- One pole of the pair under a shuttle's belly, through which a charging point feeds the battery at 25 A and about 50 V.
- Datum: the underside of the plastic insulator that carries both poles, 11 mm above the track.
- Two M5 countersunk screws, 44 mm apart, come from below and pass through brass sleeves in the insulator. They fix the contact, and the sleeves take the current on.
- The poles' centre lines are 34 mm apart. They lie in an opening of 80 x 62 mm in a 4 mm steel floor, whose upper face is level with the datum.
- The contact must stand below the floor, yet stay at least 5 mm above the track.
- The charger's pads rub along it at every charge. Damp, -30 to 45 degrees C.
- 400 a year.

The height leaves little choice: more than 4 mm to stand below the floor, and at most 6 mm to stay off the track. At 5 mm the contact stands 1 mm proud and 6 mm above the track.

It is a bar of 70 x 18 mm. The two poles keep 16 mm between them and 5 mm to the opening's edges all round. The 4 mm corners round only the outline, and don't keep the pads from catching: a square lower edge at each end would stand 1 mm below the floor, where a pad slides on. Tumbling would only break that edge. So each end has a ramp milled into its lower face, 2 mm high and 5 mm long, which starts 1 mm above the floor's underside and stops 2.4 mm short of the countersink.

Both screw heads are sunk flush, so the pads slide over them. An 11.2 mm countersink in the 18 mm width leaves 3.4 mm on each side, and 2 mm of full bore above it.

Copper carries 25 A at under 0.5 A/mm2 even across a screw hole, so it stays cool. Bare copper would tarnish in the damp, hence 10 micrometres of silver. The outline is laser-cut, the ramps are milled, and the edges are tumbled before plating.

CAD program (FreeCAD, mm):

```python
"""Charging contact. z points up from the face that the pads rub, which lies 5 mm below the insulator's underside."""

import FreeCAD as App
import Part
from FreeCAD import Vector

BOTH = (-1, 1)
CLEAR = {3: 3.2, 4: 4.5, 5: 5.5, 6: 6.6, 8: 9, 10: 11}
SUNK_HEAD = {4: (8.96, 2.5), 5: (11.2, 3), 6: (13.44, 4), 8: (17.92, 5), 10: (22.4, 6)}  # ISO 10642
CONTACT = (70, 18, 5)
CONTACT_SCREWS = 44
RAMP_L, RAMP_H = 5, 2  # at both ends of the lower face, where a pad slides on

contact = Part.makeBox(*CONTACT, Vector(-CONTACT[0] / 2, -CONTACT[1] / 2, 0))
contact = contact.makeFillet(4, [e for e in contact.Edges if e.BoundBox.ZLength > CONTACT[2] / 2])

for s in BOTH:
    end = CONTACT[0] / 2
    # the cutter runs out past the metal
    points = [(end - 2 * RAMP_L, -RAMP_H), (end + RAMP_L, -RAMP_H), (end + RAMP_L, 2 * RAMP_H)]
    corners = [Vector(s * x, -CONTACT[1], z) for x, z in points]
    ramp = Part.Face(Part.makePolygon(corners + corners[:1]))
    contact = contact.cut(ramp.extrude(Vector(0, 2 * CONTACT[1], 0)))

hole_r, head_r = CLEAR[5] / 2, SUNK_HEAD[5][0] / 2
for s in BOTH:
    point = Vector(s * CONTACT_SCREWS / 2, 0, 0)
    contact = contact.cut(Part.makeCone(head_r, hole_r, head_r - hole_r, point))  # 90 degree countersink
    contact = contact.cut(Part.makeCylinder(hole_r, 2 * CONTACT[2], point))

result = contact.removeSplitter()
Part.show(result)
```
